A servo motor turns the last axis of a robot's wrist through a train of gears and a reducer, and this is the first gear, on the motor's shaft.

Measure from the motor's flange face, outward along the shaft. The shaft is 24.012 mm across from a shoulder at 22 mm to its tip at 74 mm, and has a thread in its end. Its key is 8 mm wide, stands 3 mm proud and runs from 25.5 to 70.5 mm. The driven gear has 62 teeth of module 2.5, 20° pressure angle, and lies from 23 to 45 mm. Its axis is 115 mm from the motor's. On that axis another gear, 185 mm across, turns from 51 to 73 mm.

Torque is 28 N m lasting and 56 N m at peak, in both directions, at about 3,000 rpm. It runs in an oil bath. The gear must never creep along the shaft. Quantity: 150 a year.

A centre distance of 115 mm and 62 teeth leave 30 teeth here, on a 75 mm pitch circle. At 3,000 rpm they run at 12 m/s and reverse often, so I hob them in 16MnCr5, case-harden them, and have the flanks honed after that.

The face is 24 mm wide, from the shoulder at 22 to 46 mm, and overlaps the driven gear by 1 mm at each side. At peak the tooth force is 56 / 0.0375 = 1,490 N, which bends a tooth at about 76 MPa.

To stop creep, the bore is ground to 23.965 mm, 0.047 under the shaft. Warming to 160 °C opens it by about 0.04 mm, and the shaft's end thread draws it on to the shoulder. A single keyway backs up the press fit. A 40 mm hub carries the bore on from the teeth to the shaft's tip, so between its lead-ins it grips over 50 mm, and it covers the whole key. It clears the 185 mm gear by 2.5 mm.

The model, in build123d:

```python
"""Pinion for the wrist's last axis, A6. z = 0 lies 46 mm from the motor's flange face, and z runs back toward the motor."""

import math
from collections import namedtuple
from build123d import *

LEAD = 0.8
SHRINK = 0.035
Key = namedtuple("Key", "wide high long sunk pair square", defaults=(False, False))
KEY = Key(8, 7, 18, 4)
SMALL_KEY, LOW_KEY = Key(6, 6, 22, 3.5, pair=True), Key(12, 6, 20, 3.9, pair=True, square=True)  # for bores under 22 and over 30 mm, so not used here
B4206 = (30, 62, 20)
MOTOR_SHAFT = 24
MODULE, BACKLASH, GEAR_W, PINION_W, GEAR_STEP = 2.5, 0.15, 22, 24, 28
PINION_Z = 20
A6_PINION_Z = 30


def polar(r, angle, centre=(0, 0)):
    return centre[0] + r * math.cos(math.radians(angle)), centre[1] + r * math.sin(math.radians(angle))


CUT = Mode.SUBTRACT


def outline(points):
    """A polygon; a third number rounds that corner, or chamfers it if negative."""
    with BuildSketch(mode=Mode.PRIVATE) as sketch:
        turning = sum(a[0] * b[1] - b[0] * a[1] for a, b in zip(points, [*points[1:], points[0]]))
        Polygon(*[p[:2] for p in (points if turning > 0 else points[::-1])], align=None)
        for x, y, size in (p for p in points if len(p) == 3):
            corner = sketch.vertices().sort_by_distance((x, y, 0))[0]
            fillet(corner, size) if size > 0 else chamfer(corner, -size)
    return sketch.sketch


def prism(sketch, start, end, on=Plane.XY, mode=Mode.ADD):
    return extrude(on.offset(start) * sketch, end - start, dir=on.z_dir, mode=mode)


def turn(profile, on=Plane.XY, mode=Mode.ADD):
    """Revolves (radius, height) points about the plane's normal."""
    section = Plane(on.origin, on.x_dir, -on.y_dir) * outline(profile)
    return revolve(section, Axis(on.origin, on.z_dir), mode=mode)


def key_for(d):
    return SMALL_KEY if d < 22 else KEY if d <= 30 else LOW_KEY


def keyway_top(d):
    return d / 2 + key_for(d).high - key_for(d).sunk + 0.3


def keyway(d, start, end):
    half, out = key_for(d).wide / 2, keyway_top(d)
    back = -out if key_for(d).pair else 0
    prism(outline([(back, -half), (out, -half), (out, half), (back, half)]), start, end, mode=CUT)


def half_tooth(teeth, module, r, backlash=BACKLASH):
    """Half the angle that a 20 degree involute tooth takes at radius r."""
    pitch = teeth * module / 2
    base = pitch * math.cos(math.radians(20))
    involute = lambda radius: math.tan(a := math.acos(min(1, base / radius))) - a
    return math.degrees((math.pi * module / 2 - backlash) / (2 * pitch) + involute(pitch) - involute(r))


def gear_outline(teeth):
    """A tooth stands on +x."""
    pitch, edges = MODULE * teeth / 2, []
    radii = (pitch - 1.25 * MODULE, pitch - 0.6 * MODULE, pitch, pitch + MODULE)
    flank = lambda k, side: [polar(r, 360 * k / teeth + side * half_tooth(teeth, MODULE, r)) for r in radii]
    for k in range(teeth):
        up, down = flank(k, -1), flank(k, 1)[::-1]
        edges += [Edge.make_line(*up[:2]), Edge.make_three_point_arc(*up[1:]), Edge.make_line(up[-1], down[0]),
                  Edge.make_three_point_arc(*down[:3]), Edge.make_line(*down[2:]), Edge.make_line(down[-1], flank(k + 1, -1)[0])]
    return Face(Wire(edges))


Gear = namedtuple("Gear", "teeth bore wide hub_d hub lip", defaults=(GEAR_W, 0, 0, 0))  # the hub lies below z = 0; lip: the bore of a shoulder for a bearing
PINION = Gear(PINION_Z, MOTOR_SHAFT - SHRINK, PINION_W, 40, GEAR_STEP)
A6_PINION = PINION._replace(teeth=A6_PINION_Z)
LIP = GEAR_W - B4206[2]
gear = A6_PINION
keyed = True

with BuildPart() as part:
    prism(gear_outline(gear.teeth), 0, gear.wide)
    if gear.hub:
        turn([(0, 0), (gear.hub_d / 2, 0), (gear.hub_d / 2, -gear.hub, -0.5), (0, -gear.hub)])
    r = gear.bore / 2
    foot = [(r, LIP), (gear.lip / 2, LIP), (gear.lip / 2, 0)] if gear.lip else [(r, LEAD - gear.hub), (r + LEAD, -gear.hub)]
    turn([(0, gear.wide), (r + LEAD, gear.wide), (r, gear.wide - LEAD), *foot, (0, -gear.hub)], mode=CUT)
    if keyed:
        keyway(gear.bore, -gear.hub, gear.wide)

result = part.part
```
